- Insulating carrier for 47 control circuits, up to 400 V, on a breaker cradle.
- Datum: x from the middle, y rearward from the cradle's front edge, z up from its underside.
- Upper row: 23 M3 terminals, pitch 9.6, at y 48, z 421.5, for fork lugs 7 wide.
- Midway between them, 24 strips from a separate lower tier join at z 413.8. The upper terminals' tongues start at z 417.3.
- The lower tier is welded to the carrier's face at y 48, by two upright tongues 1.5 wide, 22 high and 1.2 deep, at x ±116.6, z 388.
- All strips, 2.2 wide, run down at y 48 and back at z 372 to y 100.
- The breaker's contacts slide under them, pressing up with about 1 N each. Between ways, its ribs rise to z 370.6, 0.4 to 1.2 left of the midline.
- Steel bridge behind, face at y 62: M5 at x ±127, z 417; M4 at x ±126, z 398.
- Two hangers bear down at z 375, x ±117 to ±131, y 68 to 95.
- 3,000 a year.

Forty-seven ways need walls between them everywhere, and only moulding gives those in one piece. Glass-filled PA6, grade V0, insulates, resists flame and takes hot-pressed M3 inserts.

An upright wall, 2.5 thick and ribbed behind, carries the terminals. A 3 mm shelf runs back under the bridge and backs the strips against the contacts' push; the hangers hold its ends down.

- **Fins:** 1.4 thick at 9.6 pitch, they leave 8.2 for a 7 mm lug.
- **Hoods:** each lower-tier strip runs in its own channel. Its roof, at z 414.4 to 416.4, separates the strip's bend from the terminal tongues above. The two end channels have no outer wall above z 403.6, where no way lies beyond.
- **Lips:** 48 thin ribs hang 5 mm below the shelf between the ways. They stand 0.55 right of the midline, so the breaker's ribs pass them with 0.5 mm to spare and overlap them in height.

Ears take the M5 screws, and end posts hold nuts for the M4 screws. A slide forms the ribbed underside.

The part in CadQuery (millimetres):

```python
"""Terminal carrier."""

import math
import cadquery as cq


def polar(centre, radius, angle):
    return centre[0] + radius * math.cos(math.radians(angle)), centre[1] + radius * math.sin(math.radians(angle))


SIDES = (1, -1)  # right, left
DRAFT = 1
DEEP_DRAFT = 0.5
BRIDGE_Y, BRIDGE_TOP = 62, 427.5
CARRIER_SCREWS = [(s * 127, 417) for s in SIDES]
POST_SCREWS, POST_NUT_Y = [(s * 126, 398) for s in SIDES], 46.5
WAY_PITCH = 9.6
ODD_XS = [(k - 11.5) * WAY_PITCH for k in range(24)]
EVEN_XS = [(k - 11) * WAY_PITCH for k in range(23)]
EVEN_SEAT = (48, 421.5)
RIB_XS = EVEN_XS[3::4]
BARRIER_XS = [x + s * WAY_PITCH / 4 for x in ODD_XS for s in SIDES]
LIP_T = 0.8
LIP_XS = (0.55, -0.8)
LIP_ZS = (367, 370.6)
CARRIER_Z, CARRIER_TOP = 372, 428
WELD_TONGUES, WELD_TONGUE_H = [(s * 116.6, 388) for s in SIDES], 1.2  # the lower tier's tongues, welded into grooves here: middles and height


def mirrored(points):
    """A half outline and its mirror image about the second axis."""
    return [*points, *((-p[0], *p[1:]) for p in reversed(points))]


def outline(*points, r=0):
    """A polygon; a third number at a corner, or r for all of them, rounds it."""
    sketch = cq.Sketch().face(cq.Wire.makePolygon([cq.Vector(p[0], p[1], 0) for p in points], close=True))
    for p in points:
        radius = p[2] if len(p) > 2 else r
        if radius:
            corner = cq.selectors.NearestToPointSelector((p[0], p[1], 0))
            sketch = sketch.reset().vertices(corner).fillet(radius).reset()
    return sketch


def rect(u0, u1, v0, v1, r=0):
    return outline((u0, v0), (u1, v0), (u1, v1), (u0, v1), r=r)


def discs(d, *centres):
    return cq.Sketch().push(centres).circle(d / 2).reset()


def pad(start, end, sketch, draft=0, r=0):
    """Extrudes a sketch along y; with draft it narrows from start to end, and r rounds the end."""
    body = cq.Workplane("XZ", origin=(0, start, 0)).placeSketch(sketch).extrude(start - end, taper=draft)
    if r:
        body = body.faces("<Y" if end < start else ">Y").edges().fillet(r)
    return body


def slab(half_width, sketch):
    """Extrudes a side view both ways from the middle."""
    return cq.Workplane("YZ", origin=(-half_width, 0, 0)).placeSketch(sketch).extrude(2 * half_width)


def row(body, xs):
    """Copies of a body along x."""
    return cq.Workplane("XY").pushPoints([(x, 0) for x in xs]).eachpoint(lambda loc: body.val().moved(loc))


face, screw_z = EVEN_SEAT
seats, floor, roof = [(x, screw_z) for x in EVEN_XS], CARRIER_Z + 3, 425.7
fin = [(38.5, 415), (38.5, 431.3, 2.5), (face, 431.5, 3), (55, CARRIER_TOP - 1), (55, 415)]
fins = (
    pad(face, 38.5, rect(-0.7, 0.7, 416.2, 432), draft=DRAFT)
    .union(pad(face, 55, rect(-0.7, 0.7, CARRIER_TOP - 1.5, 432), draft=DRAFT))
    .intersect(slab(1, outline(*fin)))
)

# walls a lower-tier strip in, up to its bend and over it
rib = WAY_PITCH / 4
hood = pad(face + 1, face - 3.5, rect(-rib - 0.6, rib + 0.6, 414.4, 416.4), draft=DRAFT)
for x in (-rib, rib):
    hood = hood.union(pad(face + 1, face - 3.5, rect(x - 0.6, x + 0.6, CARRIER_Z, 416.4), draft=DRAFT))
hood = hood.union(pad(face, face - 5, rect(-rib, rib, 414.6, 416.3), draft=DRAFT))

lip_width = LIP_T + 0.06
lip = (
    cq.Workplane("XY", origin=(0, 0, CARRIER_Z + 0.5))
    .center(0, (face - 3 + 101) / 2)
    .slot2D(101 - (face - 3) + lip_width, lip_width, 90)
    .extrude(LIP_ZS[0] - CARRIER_Z - 0.5, taper=DEEP_DRAFT)
)

carrier = pad(
    BRIDGE_Y,
    face,
    outline(*mirrored([(123, CARRIER_Z - 1), (123, 404), (111.4, 404, 1.2), (111.4, CARRIER_TOP + 1)])),
    draft=DRAFT,
)
for s in SIDES:
    ear = outline((s * 110, 402), (s * 140, 402, 2), (s * 140, BRIDGE_TOP, 4), (s * 110, BRIDGE_TOP))
    post = outline(
        (s * 119, CARRIER_Z - 1),
        (s * 132.5, CARRIER_Z - 1),
        (s * 132.5, 401, 2),
        (s * 129, 405, 2),
        (s * 123, 405, 2),
        (s * 119, 401, 2),
    )
    carrier = carrier.union(pad(BRIDGE_Y, BRIDGE_Y - 4, ear, draft=DRAFT))
    carrier = carrier.union(pad(BRIDGE_Y, 41, post, draft=DEEP_DRAFT))
carrier = carrier.union(pad(BRIDGE_Y, 102, rect(-131, 131, CARRIER_Z - 1, CARRIER_Z + 3), draft=DEEP_DRAFT))
carrier = carrier.intersect(
    slab(141, outline((40, CARRIER_Z), (103, CARRIER_Z), (103, CARRIER_TOP - 1), (40, CARRIER_TOP + 0.1)))
)

bays = [rect(left + 0.8, right - 0.8, floor, roof, 1.5) for left, right in zip(RIB_XS, RIB_XS[1:])]
end_bay = [
    (RIB_XS[-1] + 0.8, floor),
    (119.3, floor),
    (120.6, 401.5),
    (109.9, 401.5),
    (108.9, roof),
    (RIB_XS[-1] + 0.8, roof),
]
bays += [outline(*[(s * x, z) for x, z in end_bay], r=1.5) for s in SIDES]
for bay in bays:
    carrier = carrier.cut(pad(BRIDGE_Y, face + 2.5, bay, draft=DRAFT, r=0.8))
carrier = carrier.union(
    cq.Workplane("XZ", origin=(0, face + 2.5, 0))
    .pushPoints([(x, z + 0.9) for x, z in seats])
    .slot2D(1.8 + 6.8, 6.8, 90)
    .extrude(-4.2, taper=DRAFT)
)

for s in SIDES:
    carrier = carrier.cut(pad(41, BRIDGE_Y - 2.5, discs(9, (s * 126, 388)), draft=DRAFT, r=0.6))
    carrier = carrier.cut(pad(41, BRIDGE_Y - 2.5, rect(s * 121, s * 131, 373.5, 382, 1), draft=DRAFT, r=0.6))
for p in POST_SCREWS:
    nut = outline(*[polar(p, 4.3, 60 * k) for k in range(6)], r=0.5)
    carrier = carrier.cut(pad(41, POST_NUT_Y, nut, draft=DRAFT))
    carrier = carrier.cut(pad(BRIDGE_Y, POST_NUT_Y + 2.5, discs(7.5, p), draft=DRAFT, r=0.6))
    carrier = carrier.cut(pad(POST_NUT_Y, POST_NUT_Y + 2.5, discs(4.5, p)))

carrier = (
    carrier.cut(slab(114, outline((face, CARRIER_Z), (face + 1, CARRIER_Z), (face, CARRIER_Z + 1))))
    .cut(pad(face, face + WELD_TONGUE_H + 0.2, cq.Sketch().push(WELD_TONGUES).rect(1.5, 22).reset(), draft=5))
    .cut(pad(face, face + 4, discs(4, *seats)))
    .cut(pad(face, face + 5.5, discs(3.3, *seats)))
    .cut(pad(BRIDGE_Y - 4, BRIDGE_Y, discs(5.5, *CARRIER_SCREWS)))
    .union(row(fins, ODD_XS))
    .union(row(hood, ODD_XS))
)
for s in SIDES:
    carrier = carrier.cut(pad(face - 5, face + 1, rect(s * 111.05, s * 114, 403.65, 417), draft=DRAFT))
carrier = carrier.union(row(lip, [x + LIP_XS[0] for x in BARRIER_XS]))

result = carrier
```
